An air inlet in a container's end hatch is shut by a top-hinged flap. This part lines the opening behind the hatch plate and gives the flap something to seal on. Depths are from the plate's front, positions from the opening's centre.

- **Plate:** 3 mm thick, opening 783 x 707 mm.
- **Flap:** 777 x 701 mm, its rim 20 mm deep. A sponge strip of 12 x 6 mm is squeezed by 2 mm.
- **Latch:** a cam reaches 347 mm below centre, its face 26 mm deep.
- **Stay:** its foot, 22 mm wide, sits 361 mm to the right, 24 mm deep. A gust on the open flap loads it with 360 N x 352 / 176 = 720 N.
- **Behind:** a screen with a rim of 777 x 701 mm is attached.
- **Room:** 802 x 746 mm.
- **Air:** 3 m³/s inward; rain outside.
- **Quantity:** 160 a year; the whole machine's special tooling is capped at €25,000.

This is a shallow tray with a window in its floor, laser cut from 2 mm S235 and folded. A drawn tray would need a die, which 160 a year don't justify under the tooling cap. The flanges lap at the corners and are welded tight, so that rain can't get in there. Paint follows welding.

The floor's front lies 24 mm deep. That leaves 4 mm behind the flap's rim for the 6 mm sponge.

The top and bottom lips are 15 mm wide. The sponge lies from 2 to 14 mm off the wall, just clear of the fold's inside radius. The cam hooks 8.5 mm behind the bottom lip.

The side lips are 45 mm. On the right, the stay's foot must stand beside the sponge: it takes the strip from 19.5 to 41.5 mm off the wall.

The window that remains is 693 x 677 mm, so the air passes at 3 / 0.47 = 6.4 m/s. The flat back carries the screen's rim.

The model, in CadQuery:

```python
"""End hatch collar."""

import math
import cadquery as cq

SHEET = 2
PLATE = 3
ROOT_GAP = 0.2  # of a welded corner seam
GAP, LEAF_D = 3, 20
SEAL_T = 6
SEAL_SQUEEZE = 2
LIP_AT = LEAF_D + SEAL_T - SEAL_SQUEEZE
LIP_W = 15
STAY_LIP_W = 45
FLAP_W, FLAP_H = 780, 704


def mitre(t):
    """How far the bend of a closed corner reaches on past the flat, at each of its angles."""
    return [(angle, (t - ROOT_GAP) * math.sin(math.radians(angle))) for angle in (0, 20, 45, 70, 90)]


def flange(half, lap, height, t):
    """One bent side of a pan, along X, with the axis of its bend through the origin."""
    r = 2 * t
    top = height - r
    body = (
        cq.Workplane("YZ")
        .moveTo(-t, -r)
        .lineTo(0, -r)
        .tangentArcPoint((r, 0), relative=False)
        .lineTo(r, top)
        .lineTo(r - t, top)
        .lineTo(r - t, 0)
        .tangentArcPoint((0, t - r), relative=False)
        .lineTo(-t, t - r)
        .close()
        .extrude(half + lap, both=True)
    )
    flat_ends = (
        cq.Workplane("XY")
        .pushPoints([(-half - r, -r), (half + r, -r)])
        .rect(2 * r, 2 * r)
        .extrude(-r)
    )

    sections = []
    for angle, reach in mitre(t):
        y, z = math.sin(math.radians(angle)), -math.cos(math.radians(angle))
        x0, x1 = half + reach, half + reach + 2 * r
        d0, d1 = r - 1.5 * t, r + 1.5 * t
        corners = [(x0, d0), (x1, d0), (x1, d1), (x0, d1)]
        sections.append(cq.Wire.makePolygon([cq.Vector(x, d * y, d * z) for x, d in corners], close=True))
    bend_end = cq.Workplane(obj=cq.Solid.makeLoft(sections, True))

    return body.cut(flat_ends).cut(bend_end).cut(bend_end.mirror("YZ"))


def tub(w, h, base, rim, t):
    """A pan of the weather skin. Its bends are mitred and its flanges lap, so that each corner shuts on a seam, which is welded tight from end to end and dressed."""
    r = 2 * t
    pan = cq.Workplane("XY").workplane(offset=base).rect(w - 2 * r, h - 2 * r).extrude(t)
    for turn, half, out, lap in ((0, w / 2 - r, h / 2 - r, r), (90, h / 2 - r, w / 2 - r, t - ROOT_GAP)):
        side_wall = flange(half, lap, rim - base, t).translate((0, out, base + r))
        for side in (0, 180):
            pan = pan.union(side_wall.rotate((0, 0, 0), (0, 0, 1), turn + side))
    return pan


w = FLAP_W + GAP
h = FLAP_H + GAP
lip_at = LIP_AT
side_lip = STAY_LIP_W
lip = LIP_W

opening = (
    cq.Workplane("XY")
    .workplane(offset=-lip_at - SHEET)
    .rect(w - 2 * side_lip, h - 2 * lip)
    .extrude(SHEET)
    .edges("|Z")
    .fillet(3)
)

result = tub(w + 2 * SHEET, h + 2 * SHEET, -lip_at - SHEET, -PLATE, SHEET).cut(opening)
```
